Two flat frame plates, 60 mm apart between their facing sides, hold the root of each front arm of a spraying drone, and this piece fills the space between the root and one plate; each root needs one above and one below. From a datum on the root's axis midway between the plates, the root is a round spigot of 50 mm, held over 25 mm to either side, and it droops 3° outward. Four M6 bolts in 10 mm sleeves pass square through both plates at ±15 mm along the arm and ±31 mm across, and the spigot's underside has a 5.1 mm hole 16 mm outboard for a dowel that stops it turning. Full thrust, 430 N at 775 mm from the datum, brings about 330 N m of bending into the joint, outdoors and in spray. 1,200 pieces a year.

Clamping the spigot between two half shells holds it over its full 50 mm without a weld or a bored housing. The half-round seat and the 76 mm width are the same along the whole length, so the piece is sawn from an extrusion in 6061-T6. An extruded half-round is true only to a few tenths of a millimetre, and one that is 0.2 mm too narrow would carry the spigot on its edges, 1.8 mm too high. The profile is therefore extruded with a half-round of 48 mm, and the seat is milled to 50 mm, +0.05 / 0. Besides it, only the flat face, the waist and the holes are milled.

The droop lies in the flat face, which is cut at 3° to the bore. The metal under the bore therefore runs from 3.7 to 6.4 mm. Turned over, the same piece fits above the spigot, because its face is then parallel to the lower one.

Each half stops 0.5 mm short of the centre, so a 1 mm gap lets the bolts close on the spigot. The four holes are reamed to 10 mm, square to the flat face, for the sleeves that carry the arm's load into the plates. A 5 mm reamed hole takes the dowel. Between the bolts the sides are waisted to 56 mm to save weight.

CAD program (build123d, mm):

```python
"""Front seat."""

from collections import namedtuple
from build123d import *

X = Vector(1, 0, 0)
Z = Vector(0, 0, 1)
PITCH = {3: 0.5, 4: 0.7, 5: 0.8, 6: 1.0, 8: 1.25, 20: 1.5}
BEAM_H = 60
BEAM_TOP = BEAM_H / 2
FITTED_D = 10
SEAT_LENGTH, SEAT_W, SEAT_SPLIT, SEAT_WAIST = 50, 76, 1, (16, 56, 21)  # waisted between its bolts
SEAT_BOLTS = [(u, w) for u in (-15, 15) for w in (-31, 31)]
SEAT_DOWEL_U = 16
End = namedtuple("End", "name way seat azimuth droop head mitre fold reach leg_tilt leg_azimuth leg_flange cross_y beam_bolts board_y radar_y "
                        "horn radar_lead")
FRONT = End("Front", -1, (194, -292), -32, 3, 45, 16, 122, 705, 11, -47, 13, -226, (-232, -200), -292, -412, (144, -314), (0, -424))
TUBE_D = 50
Drilling = namedtuple("Drilling", "at along d depth how", defaults=["drill"])  # how: drill, flat, bore, ream, tap, tap through


def drill(holes):
    tools = []
    for hole in holes:
        mouth = Plane(origin=hole.at, z_dir=hole.along)
        tools.append(Solid.make_cylinder(hole.d / 2, hole.depth, mouth))
        if hole.how == "tap":
            tools.append(Solid.make_cylinder((hole.d - PITCH[hole.d]) / 2, hole.depth + 2 * PITCH[hole.d], mouth))
    if tools:
        add(tools, mode=Mode.SUBTRACT)


def lengthwise(section, start, end, mode=Mode.ADD):
    """Extrudes a (y, z) section along x."""
    extrude(Plane.YZ.offset(start) * section, end - start, dir=X, mode=mode)


def point(place, x=0.0, y=0.0, z=0.0):
    return (place * Pos(x, y, z)).position


def heading(place, way):
    return point(place, *way) - place.position


def seat_section():
    """Half of the clamp round a hinge root, with stock under it for the face that sets the droop."""
    with BuildSketch() as section:
        with Locations((0, -SEAT_SPLIT / 2)):
            Rectangle(SEAT_W, BEAM_TOP + 2, align=(Align.CENTER, Align.MAX))
        Circle(TUBE_D / 2, mode=Mode.SUBTRACT)
    return section.sketch


def seat_base(end):
    """The seat's flat face, z into the metal."""
    return Rot(0, -end.droop, 0) * Pos(0, 0, -BEAM_TOP)


def seat_holes(end):
    base = seat_base(end)
    up = heading(base, Z)
    return [*(Drilling(point(base, u, w), up, FITTED_D, BEAM_TOP + 2, "ream") for u, w in SEAT_BOLTS),
            Drilling((SEAT_DOWEL_U, 0, -BEAM_TOP - 2), Z, 5, 9, "ream")]


end = FRONT

with BuildPart() as seat:
    lengthwise(seat_section(), -SEAT_LENGTH / 2, SEAT_LENGTH / 2)
    split(bisect_by=Plane(seat_base(end)), keep=Keep.TOP)
    with BuildSketch(Plane(seat_base(end))):
        with GridLocations(1, SEAT_W, 1, 2):
            RectangleRounded(SEAT_WAIST[0], SEAT_W - SEAT_WAIST[1], 6.2)
    extrude(amount=SEAT_WAIST[2], mode=Mode.SUBTRACT)
    drill(seat_holes(end))

result = seat.part
```
